- Pins a hydraulic cylinder's eye between two lugs; the same pin is to serve both ends of the cylinder.
- Lugs: 19 mm thick, bored 40.3 mm, 100.1 mm over their outer faces.
- Eye: 60 mm wide, midway between them, with a bush of 40 mm bore that swings up to 43 degrees.
- Force: 82 kN in each lift, 110 kN if the pump stalls, 126 kN at most.
- A keeper plate 7.9 mm thick, screwed to one lug's outer face, must stop the pin from turning and sliding. Its edge lies 15 mm from the pin's axis.
- Greased through an M12 × 1.5 nipple at the end away from the keeper.
- 96 a year, in a paint shop.

The bores settle the diameter: 39.94 mm, for a running fit in the bush. What is left to prove is bending. With lug centres 81 mm apart and the force spread over the 60 mm eye, 126 kN gives 1.6 kN m, about 257 MPa in a solid section. That calls for 42CrMo4 rather than mild steel.

The pin is 119 mm long. It stands 3 mm out at the nipple's end and 16 mm at the other, which makes room for the keeper's slot, 8.2 mm wide and 5 mm deep. The slot lies wholly outside the lug, so it weakens nothing that carries load.

Grease runs down the axis and out through a 5 mm hole in the middle of the eye. The axial bore lies where bending stress is low; the side hole does not, and raises the stress locally.

It is turned, drilled, slotted, induction-hardened and ground.

The model, in CadQuery:

```python
"""Cylinder pin."""

import cadquery as cq

T19 = 19.05
RUNNING = 0.06  # a pin in its bush or boss
LEAD = 1  # lead-in chamfer
LUG_PLAY = 1
KEEPER_BITE = 5
KEEPER_SLOT = 8.2
PIN_TAIL, PIN_NOSE = 16, 3  # beyond the lugs
NIPPLE_D, NIPPLE_PITCH, NIPPLE_THREAD, GREASE_CROSS, GREASE_PAST = 12, 1.5, 10, 5, 3
RAM_PIN = 40
RAM_EYE_W = 60


def stepped_shaft(start, *steps):
    """Along z from start; each step is a diameter and the z where it ends. Both ends are chamfered."""
    part = cq.Workplane("XY")
    for d, end in steps:
        part = part.union(cq.Workplane("XY", origin=(0, 0, start)).circle(d / 2).extrude(end - start))
        start = end
    return part.faces("<Z or >Z").edges("%CIRCLE").chamfer(LEAD)


def keeper_slot(d):
    return cq.Workplane("XY", origin=(0, d / 2 - KEEPER_BITE + d / 2, 0)).rect(d, d).extrude(-KEEPER_SLOT)


def grease_way(mouth, outlet, d):
    """From a nipple at z = mouth down the axis, and out toward +y at z = outlet."""
    top = cq.Workplane("XY", origin=(0, 0, mouth))
    nipple = top.circle(NIPPLE_D / 2).extrude(-NIPPLE_THREAD)
    bore = (
        cq.Workplane("XY", origin=(0, 0, mouth))
        .circle((NIPPLE_D - NIPPLE_PITCH) / 2)
        .extrude(-(mouth - outlet + GREASE_PAST))
    )
    cross = cq.Workplane("XZ", origin=(0, 0, outlet)).circle(GREASE_CROSS / 2).extrude(-d)
    return nipple.union(bore).union(cross)


RAM_SPAN = RAM_EYE_W + 2 * (LUG_PLAY + T19)
d = RAM_PIN
span = RAM_SPAN
grease = True
play = RUNNING

part = stepped_shaft(-PIN_TAIL, (d - play, span + PIN_NOSE)).cut(keeper_slot(d))
if grease:
    part = part.cut(grease_way(span + PIN_NOSE, span / 2, d))

result = part
```
